A walking exoskeleton holds its wearer upright against a back support, in a harness tied to that support. Five are needed a year.

Datum: the support's middle screw row, on the midline; heights run along the support.
- It is carried from behind by two 10 mm ribs, 34 mm either side of the midline, each with M4 threads at −140, 0 and +140 mm. The ribs set its lean.
- Harness webbing passes through at ±44 mm, 238 up (46 x 5 mm, sloping 11°); at ±73, 160 up (42 x 5 mm, upright); and at ±142, 170 down (74 x 10 mm, upright).
- The wearer, 80 kg, may hang wholly in the harness.
- The hip drives swing close by: stay within 170 mm of the midline.
- It should follow the back and pelvis. Nothing may press into the wearer or cut the webbing.

The support has to curve round the pelvis and still be thin, so I cut it from 4 mm 5052-H32 sheet by laser and roll it. This alloy takes the bends cold, the tightest being 54 mm in radius.

The middle stays flat over 132 mm, so that it lies on both ribs. Beyond that the wings roll forward at 140 mm radius through 20°, which brings their tips about 25 mm forward round the pelvis. The tail rolls back, away from the seat.

The six M4 screws are countersunk from the front. Their heads take 2.2 of the 4 mm and lie flush under the wearer's back. Hanging in the harness, 785 N shares out to about 130 N a screw, across its axis. The weight also hangs some 130 mm in front of the plate and tips it about the lowest row: 785 x 130 / 280 is about 365 N on the top pair, or some 180 N of pull on each. An M4 screw holds a few thousand newtons.

The belt slots have 14 mm of metal outside them at mid-length. Two large windows lighten the wings. The edges must be rounded after rolling, which isn't drawn, since skin and webbing run over them. A 15 mm hole sits near the top.

The model, in FreeCAD:

```python
"""Back plate. Flat in the middle; the wings are rolled forward and the tail back."""

import math
import FreeCAD as App
import Part
from FreeCAD import Vector

CLEARANCE = {3: 3.4, 4: 4.5, 5: 5.5, 6: 6.6, 8: 9}      # ISO 273, medium
SUNK_HEAD = 2.24                                # ISO 10642: head over thread diameter
BACK_T = 4
BACK_FLAT, WING_R, WING_ANGLE, TAIL_AT, TAIL_R, TAIL_ANGLE = 66, 140, 20, -292, 54, 70
BACK_ROWS = (-140, 0, 140)
RIB_X = 34


def outline(*corners):
    """A closed figure through (x, y, radius)."""
    points = [Vector(x, y, 0) for x, y, radius in corners]
    arcs = []
    for k, (point, corner) in enumerate(zip(points, corners)):
        a = (points[k - 1] - point).normalize()
        b = (points[(k + 1) % len(points)] - point).normalize()
        half, radius = a.getAngle(b) / 2, corner[2]
        reach = radius / math.tan(half)
        middle = point + (a + b).normalize() * (radius / math.sin(half) - radius)
        arcs.append((point + a * reach, middle, point + b * reach))
    edges = []
    for k, arc in enumerate(arcs):
        edges.append(Part.LineSegment(arcs[k - 1][2], arc[0]).toShape())
        edges.append(Part.Arc(*arc).toShape())
    return Part.Face(Part.Wire(edges))


def panel(x0, x1, y0, y1):
    return Part.makePlane(x1 - x0, y1 - y0, Vector(x0, y0, 0))


def slot(x, y, length, width, angle):
    h, r = (length - width) / 2, width / 2
    face = Part.Face(Part.Wire([
        Part.LineSegment(Vector(-h, -r, 0), Vector(h, -r, 0)).toShape(),
        Part.Arc(Vector(h, -r, 0), Vector(h + r, 0, 0), Vector(h, r, 0)).toShape(),
        Part.LineSegment(Vector(h, r, 0), Vector(-h, r, 0)).toShape(),
        Part.Arc(Vector(-h, r, 0), Vector(-h - r, 0, 0), Vector(-h, -r, 0)).toShape(),
    ]))
    face.Placement = App.Placement(Vector(x, y, 0), App.Rotation(Vector(0, 0, 1), angle))
    return face


def countersunk(d, depth, x, y, z):
    """Placed at the top of the head, which may lie under the surface."""
    top = SUNK_HEAD * d
    sink = (top - CLEARANCE[d]) / 2
    return [Part.makeCylinder(CLEARANCE[d] / 2, depth, Vector(x, y, z - depth)),
            Part.makeCone(CLEARANCE[d] / 2, top / 2, sink, Vector(x, y, z - sink))]


BACK_SCREWS = [(s * RIB_X, up) for s in (-1, 1) for up in BACK_ROWS]


def back_plate_face():
    """The back plate as seen square to its middle: x across, y up."""
    side = [(82, 248, 24), (103, -78, 70), (160, -127, 42), (160, -221, 34), (94, -252, 70), (BACK_FLAT - 3, TAIL_AT + 2, 40), (50, -338, 36)]
    window = [(57, 20, 9), (79, 20, 9), (82, -74, 55), (121, -104, 12), (121, -131, 12), (60, -131, 7)]
    face = outline((0, 262, 60), *side, *[(-x, y, r) for x, y, r in reversed(side)])
    openings = [Part.Face(Part.Wire([Part.makeCircle(7.5, Vector(0, 242, 0))]))]
    for s in (-1, 1):
        openings.append(outline(*[(s * x, y, r) for x, y, r in window]))
        for (x, y), length, width, angle in (((44, 238), 46, 5, -11), ((73, 160), 42, 5, 90), ((142, -170), 74, 10, 90)):   # for the harness webbing
            openings.append(slot(s * x, y, length, width, s * angle))
    return face.cut(openings)


def wall_solid(wire, low, high):
    """Solid with straight-ruled walls between two flat images of a wire."""
    steps = 32
    rims, walls = ([], []), []
    for edge in wire.OrderedEdges:
        first, last = edge.ParameterRange
        flat = [edge.valueAt(first + (last - first) * k / steps) for k in range(steps + 1)]
        flat[0], flat[-1] = edge.firstVertex().Point, edge.lastVertex().Point
        a, b = [low(p) for p in flat], [high(p) for p in flat]
        if max(p.distanceToLine(a[0], a[-1] - a[0]) for p in a[1:-1]) < 1e-6:
            for rim, points in zip(rims, (a, b)):
                rim.append(Part.LineSegment(points[0], points[-1]).toShape())
            walls.append(Part.Face(Part.makePolygon([a[0], a[-1], b[-1], b[0], a[0]])))
        else:
            for rim, points in zip(rims, (a, b)):
                curve = Part.BSplineCurve()
                curve.interpolate(Points=points, Parameters=[k / steps for k in range(steps + 1)])
                rim.append(curve.toShape())
            walls.append(Part.makeRuledSurface(rims[0][-1], rims[1][-1]))
    caps = [Part.Face(Part.Wire(rim)) for rim in rims]
    return Part.makeSolid(Part.Shell(walls + caps))


def ruled_solids(figure, low, high):
    solids = []
    for face in figure.Faces:
        outer = face.OuterWire
        solid = wall_solid(outer, low, high)
        holes = [wall_solid(w, low, high) for w in face.Wires if not w.isSame(outer)]
        solids.append(solid.cut(holes) if holes else solid)
    return solids


def ring(inner, outer, length, placement):
    tube = Part.makeCylinder(outer, length).cut(Part.makeCylinder(inner, length))
    return tube.transformed(placement.toMatrix())


wing, tail = math.radians(WING_ANGLE), math.radians(TAIL_ANGLE)
rear_r = WING_R + BACK_T
wing_end = BACK_FLAT + rear_r * math.sin(wing)
plan = back_plate_face()


def wing_ray(height):
    """Where the radius through a point of the rolled wing is this far below the axis."""
    def place(p):
        a = math.asin((p.x - BACK_FLAT) / rear_r)
        return Vector(BACK_FLAT + height * math.tan(a), p.y, rear_r - height)
    return place


def tail_ray(height):
    """Where the radius through a point of the tail is this far above the axis."""
    def place(p):
        a = math.asin((TAIL_AT - p.y) / TAIL_R)
        return Vector(p.x, TAIL_AT - height * math.tan(a), height - TAIL_R)
    return place


def tip_level(offset):
    """The flat tip of the wing, at this distance from its rear."""
    def place(p):
        z = rear_r * (1 - math.cos(wing)) + (p.x - wing_end) * math.tan(wing)
        return Vector(p.x - offset * math.sin(wing), p.y, z + offset * math.cos(wing))
    return place


middle = plan.common(panel(-BACK_FLAT, BACK_FLAT, TAIL_AT, 270))
pieces = [face.extrude(Vector(0, 0, BACK_T)) for face in middle.Faces]

wing_ring = ring(WING_R, rear_r, 270 - TAIL_AT,
                 App.Placement(Vector(BACK_FLAT, TAIL_AT, rear_r), App.Rotation(Vector(1, 0, 0), -90)))
rolled = plan.common(panel(BACK_FLAT, wing_end, TAIL_AT, 270))
side_pieces = []
for solid in ruled_solids(rolled, wing_ray(rear_r + 6), wing_ray(WING_R - 15)):
    side_pieces += wing_ring.common(solid).Solids
tip = plan.common(panel(wing_end, wing_end + 60 * math.cos(wing), TAIL_AT, 270))
side_pieces += ruled_solids(tip, tip_level(0), tip_level(BACK_T))
pieces += side_pieces + [p.mirror(Vector(0, 0, 0), Vector(1, 0, 0)) for p in side_pieces]

tail_ring = ring(TAIL_R, TAIL_R + BACK_T, 2 * BACK_FLAT,
                 App.Placement(Vector(-BACK_FLAT, TAIL_AT, -TAIL_R), App.Rotation(Vector(0, 1, 0), 90)))
curled = plan.common(panel(-BACK_FLAT, BACK_FLAT, TAIL_AT - TAIL_R * math.sin(tail), TAIL_AT))
for solid in ruled_solids(curled, tail_ray(25), tail_ray(TAIL_R + BACK_T + 2)):
    pieces += tail_ring.common(solid).Solids

plate = pieces[0].multiFuse(pieces[1:]).removeSplitter()
for x, y in BACK_SCREWS:
    plate = plate.cut(countersunk(4, BACK_T, x, y, BACK_T))

result = plate.removeSplitter()
Part.show(result)
```
